In the front pivots of a prosthetic knee, an aluminium link straddles an aluminium body, and this washer keeps the two flanks from rubbing. It sits in the mouth of the body's 13.98 mm bearing bore, where the needle bearing ends 1 mm below the flank. The link's cheek runs 0.6 mm off the flank and needs about 0.1 mm of play. A 9.99 mm axle turns through the middle. The joint swings at every step, gets rain and dust, and cannot be oiled by the wearer. Each knee has four washers, which makes 2,000 a year.

Acetal slides dry on anodised aluminium and does not mind water, so the washer is turned from acetal bar.

Its thickness follows from the gap: 1 mm sunk in the bore and 0.5 mm proud makes 1.5 mm, and leaves 0.1 mm to the cheek. The outside is 14.06 mm, 0.08 mm over the bore. Plastic takes that much squeeze easily, and it holds the washer in place when the link is taken off.

The hole is 10.2 mm, about 0.2 mm over the axle, so the washer never carries the axle's load, which belongs to the needle bearing. Both outer edges have a 0.3 mm chamfer. It starts the washer into its seat, and the washer can go in either way round.

CAD program (CadQuery, mm):

```python
"""Axle washer."""

import cadquery as cq

AXLE_BORE = 10
UNDERSIZE = 0.02
SMALL_EDGE = 0.3
BEARING_D = 14
BEARING_SEAT = BEARING_D - UNDERSIZE  # R6, as in light metal
AXLE_WASHER_T = 1.5
WASHER_GRIP, WASHER_CLEAR = 0.08, 0.2  # a washer's interference in its seat and its play on the pin

bore = AXLE_BORE + WASHER_CLEAR

result = (
    cq.Workplane("XY")
    .circle((BEARING_SEAT + WASHER_GRIP) / 2)
    .extrude(AXLE_WASHER_T)
    .edges("%CIRCLE")
    .chamfer(SMALL_EDGE)
    .faces(">Z")
    .workplane()
    .hole(bore)
)
```
